Design a joining piece for a school construction kit. It ties beams on two opposite sides together by hand, and also lets other beams be pinned on at right angles. Take its middle as datum. The beams lie along X with their centres 8 mm above and below it. They are 7.8 mm thick, with 4.9 mm holes every 8 mm and counterbores 6.2 mm wide and 0.8 mm deep on both faces. It holds each beam at X = -8 and +8. Loose 4.92 mm pins with 5.2 mm lips must fit crosswise at those two places, and vertically at X = 0. In one place it carries a guide that meets a wall: 8.3 N, acting 32 mm to the side of the two joints. In the worst it ties one arm of a claw to its servo's output disc, which lies below it and turns about the upright axis through the datum. If that arm's finger jams, the servo stalls at 0.5 N m; the fingertip is 58 mm from the axis and 16 mm above the datum. Pupils push it in and pull it out many times. 1.4 million a year.

Since the joint must snap and release for years, I mould the piece in acetal with its four pins in one with the body. Two stand up and two down, at X = ±8. Each shank is 4.92 mm, 0.02 mm tight in its hole, and slit so that its two legs spring. Lips of 5.2 mm click into the beam's far counterbore, and their sloped flanks cam them out again on a pull.

The body is 23.6 mm long and 7.4 mm wide, with counterbored holes crosswise through its ends and one upright hole in the middle. The mould's halves form the end holes and the outsides of the pins; a slide from above and one from below core the pins' bores and the middle hole.

The wall load makes a couple of 8.3 × 32 / 16 = 17 N on each pin. Over 11 mm² of shank that is about 1.5 MPa of shear. It also bends the shank: from the collar to the middle of the beam is 3.2 mm, so 17 × 3.2 = 54 N mm, and over a section modulus of 9.8 mm³ that is about 5.5 MPa.

The jammed claw is worse. It puts 500 / 16 = 31 N on each pin in the disc, and the finger's push of 500 / 58 = 8.6 N, 20.8 mm above those pins' collars, tips the piece as well. On one of the two shanks both add up: at its collar it bears 31 × 3.2 + 8.6 × 20.8 / 2 = 189 N mm, or about 19 MPa. The slit weakens it further on: 1.6 mm from the collar, where the slit has its full width, the section modulus is only 6.4 mm³, and 31 × 1.6 + 8.6 × 22.4 / 2 = 146 N mm makes about 23 MPa. Acetal yields at about 60 MPa, so the shanks are strong enough.

The model, in build123d:

```python
"""Connector. Three holes long. Two pins each way along Z at its ends, a hole along Z between them, and holes along Y through its ends."""

import math
from functools import cache
from build123d import *

DRAFT = 0.6
PITCH = 8
BEAM_W, BEAM_T = 7.4, 7.8
HOLE_D, SINK_D, SINK_H, SINK_SLOPE = 4.9, 6.2, 0.8, 15
EYE_D = 7
PIN_D, PIN_BORE, PIN_END = 4.92, 3.1, 7.85  # 0.02 tight in a hole
COLLAR_D, COLLAR_H = 5.7, 0.8
LIP_D, LIP_H, LIP_RAMP, LIP_LAND, TIP_D = 5.2, 0.75, 0.25, 0.1, 4.7  # both flanks of a lip slope 30 degrees: a pin goes in and comes out at 4 to 20 N
SLIT_W, SLIT_ROOT = 1.2, 1.8
LONG_WINDOW, LONG_SLIT_ROOT = (1.4, 13.6), 10.6  # a long pin's ridge springs on a window; its tip has a short slit across that
HIGH = (Align.CENTER, Align.CENTER, Align.MAX)


def outline(*corners):
    """A polygon; a third number rounds that corner."""
    points = [c[:2] for c in corners]
    turn = sum(a[0] * b[1] - a[1] * b[0] for a, b in zip(points, points[1:] + points[:1]))
    with BuildSketch() as s:
        Polygon(*(points if turn > 0 else points[::-1]), align=None)
        for x, y, *r in corners:
            if r:
                fillet(s.vertices().sort_by_distance((x, y, 0))[0], r[0])
    return s.sketch


def drafted(sketch, base, top, angle=DRAFT):
    """The sketch extruded along Z, full size at base and narrowing toward top."""
    solids = []
    for face in sketch.faces():
        with BuildPart() as p:
            extrude(Pos(0, 0, base) * face, abs(top - base), dir=(0, 0, top - base))
            if angle:
                draft([f for f in p.faces() if abs(f.normal_at().Z) < 0.01], Plane((0, 0, base), z_dir=(0, 0, top - base)), angle)
        solids += p.part.solids()
    return Part(solids)


def parted(sketch, low, high, parting=0, angle=DRAFT):
    """The sketch extruded both ways from a parting plane, with draft."""
    with BuildPart() as p:
        add(drafted(sketch, parting, high, angle))
        add(drafted(sketch, parting, low, angle))
    return p.part


def turned(*profile):
    """An (r, z) profile revolved about Z."""
    with BuildPart() as p:
        revolve(Plane.XZ * outline(*profile), Axis.Z)
    return p.part


def both_ends(half):
    return [*half, *[(r, -z, *rest) for r, z, *rest in half[::-1] if z]]


@cache
def pin_hole(flare=0):
    """A pin hole through one beam thickness, counterbored at both ends; with flare it opens toward +Z for a long core."""
    face, floor = BEAM_T / 2, BEAM_T / 2 - SINK_H
    sink = SINK_D / 2 - SINK_H * math.tan(math.radians(SINK_SLOPE))
    mouth = [(0, face + 0.5), (SINK_D / 2, face + 0.5), (SINK_D / 2, face), (sink, floor)]
    if flare:
        return turned(*mouth, (HOLE_D / 2 + flare, floor), (HOLE_D / 2 - 0.01, -floor - 0.3), (0, -floor - 0.3))
    return turned(*both_ends([*mouth, (HOLE_D / 2, floor)]))


def slot(a, b, width=BEAM_W):
    with BuildSketch() as s:
        SlotCenterPoint(((a[0] + b[0]) / 2, (a[1] + b[1]) / 2), b, width)
    return s.sketch


def pin_length(cells):
    return PIN_END + (cells - 1) * PITCH


def pin_tip_bore(cells):
    return PIN_BORE + 0.18 * cells


def pin_slit(low, high):
    """Runs through along Y."""
    with BuildPart() as p:
        with BuildSketch(Plane.XZ), Locations((0, (low + high) / 2)):
            SlotOverall(high - low, SLIT_W, rotation=90)
        extrude(amount=PIN_D / 2 + 0.2, both=True)
    return p.part


def long_tip_slit():
    return Rot(0, 0, 90) * pin_slit(LONG_SLIT_ROOT, 2 * pin_length(2))


@cache
def pin_end(cells=1):
    """Half a collar and a slotted shank along +Z. Its legs spring, and their lips click into the far counterbore of each beam; a pull cams them out again."""
    end, r, long = pin_length(cells), PIN_D / 2, cells > 1
    ramp = lambda tip: [(r, tip - LIP_H), (LIP_D / 2, tip - LIP_H + LIP_RAMP)]
    ridge = [*ramp(PIN_END), (LIP_D / 2, PITCH + 0.2), (r, PITCH + LIP_H)] if long else []
    with BuildPart() as lips:  # they stand out only where the legs give way
        for n in range(cells):
            with BuildSketch(Plane.XY.offset(1.5 * PITCH * n)):
                SlotOverall(LIP_D + 0.04, PIN_D + 0.04, rotation=90 * n)
            extrude(amount=1.5 * PITCH)
    with BuildPart() as p:
        add(turned((PIN_BORE / 2, 0), (r, 0), *ridge, *ramp(end), (LIP_D / 2, end - LIP_H + LIP_RAMP + LIP_LAND),
                   (TIP_D / 2, end), (pin_tip_bore(cells) / 2, end)))
        add(lips.part, mode=Mode.INTERSECT)
        add(turned((r - 0.2, 0), (COLLAR_D / 2, 0), (COLLAR_D / 2, COLLAR_H), (r - 0.2, COLLAR_H)))
        add([pin_slit(*LONG_WINDOW), long_tip_slit()] if long else pin_slit(SLIT_ROOT, 2 * end), mode=Mode.SUBTRACT)
    return p.part


ends = (-PITCH, 0), (PITCH, 0)
with BuildPart() as p:
    add(Rot(90, 0, 0) * parted(slot(*ends, BEAM_T - 0.2), -BEAM_W / 2, BEAM_W / 2))
    with Locations(*ends):
        Cylinder(EYE_D / 2, BEAM_T)
    for flip in (0, 180):
        with Locations(*[Rot(flip, 0, 0) * Pos(x, 0, PITCH / 2) for x, _ in ends]):
            add(pin_end())
            Cylinder(COLLAR_D / 2, 0.5, align=HIGH)
    add([pin_hole(), *[Pos(*e) * Rot(90, 0, 0) * pin_hole() for e in ends]], mode=Mode.SUBTRACT)

result = p.part
```
